- Job: carry the front stop bolt of an air slide, beside the moving table.
- Datum: y = 0 is the seat on the body's side, with -y outward. z = 0 is the table's work face. x = 0 is the block's front.
- Body: a recess 9.65 mm wide and 1 deep, from z = 13.5 to 32, with M4 threads at x = 4.75, z = 17 and 27.
- Table: slides past below z = 13, its side at y = -1.
- Stop bolt: M8 x 1, along x at y = -8.5, z = 7, with a lock nut 12 mm across flats on the front.
- Room: z = 0 to 32, and no further out than y = -20.
- Load: 530 N toward the front along the bolt, at every hard stop.
- Indoors, 3,000 a year.

The bolt lies below the body's edge, so the block hangs down beside the table like a bracket. It is 9.5 mm thick to fit the recess, 16 mm deep and 31 mm high, 0.5 mm inside the work face. Below z = 13.5 it steps back by 1.5 mm, which clears the table by 0.5 mm.

The blow bends it about the lower screw: 530 × 10 = 5,300 N·mm. With the screw hole and counterbore taken out, the section modulus is about 186 mm³, so the stress is 28 MPa. 6061-T6 is ample.

The blow also tips the block about its front edge: 530 × 8.5 / 4.55 = 990 N, shared by the two M4 screws. The recess takes the sideways push. The screw heads sink 5 mm deep. At least 2.5 mm of metal stays round the M8 thread.

It is milled from flat bar, which needs no tooling, and anodised.

The model, in OpenSCAD:

```openscad
// Adjuster block. y = 0 is the face that seats in the body; below it the block steps back to clear the table.

$fn = 96;

HEIGHT = 32;
WIDTH = 50;
SIDE = WIDTH / 2;
CLEARANCE = 4.5;  // M4, ISO 273, medium
COUNTERBORE = 7.5;
EDGE = 0.2;
BODY_EDGE_Z = 13.5;
RECESS_DEPTH = 1;  // of the recess in the body's side, which locates the block
SET_BACK = 0.5;  // the block stays this far inside the work face
BLOCK_T = 9.5;
BLOCK_W = 16;
BLOCK_RELIEF = 1.5;
BLOCK_SCREW_ZS = [17, 27];
BLOCK_SINK = 5;
SEAT_Y = RECESS_DEPTH - SIDE;
BOLT_M = 8;
BOLT_Z = 7;
FRONT_BOLT_Y = -32.5;
eps = 0.01;

// Holes enter at z = 0 and go down.
module chamfered_hole(d, depth) {
    translate([0, 0, -depth])
        cylinder(d = d, h = depth + eps);
    translate([0, 0, -EDGE])
        cylinder(d1 = d, d2 = d + 2 * (EDGE + eps), h = EDGE + eps);
}

module screw_seat(sink, through) {
    translate([0, 0, -through])
        cylinder(d = CLEARANCE, h = through);
    chamfered_hole(COUNTERBORE, sink);
}

module block_outline() {
    translate([-BLOCK_W / 2, HEIGHT / 2])
        square([BLOCK_W, HEIGHT - 2 * SET_BACK], center = true);
}

// The outer edges of both end faces are chamfered.
module blank() {
    rotate([90, 0, 90])
        hull() {
            linear_extrude(BLOCK_T)
                offset(delta = -EDGE) block_outline();
            translate([0, 0, EDGE])
                linear_extrude(BLOCK_T - 2 * EDGE) block_outline();
        }
}

difference() {
    blank();

    translate([-eps, -BLOCK_RELIEF, 0])
        cube([BLOCK_T + 2 * eps, BLOCK_RELIEF + eps, BODY_EDGE_Z]);

    for (z = BLOCK_SCREW_ZS)
        translate([BLOCK_T / 2, -BLOCK_W, z])
            rotate([90, 0, 0])
                screw_seat(BLOCK_SINK, BLOCK_W + eps);

    translate([0, FRONT_BOLT_Y - SEAT_Y, BOLT_Z])
        rotate([0, -90, 0])
            chamfered_hole(BOLT_M, BLOCK_T + eps);
}
```
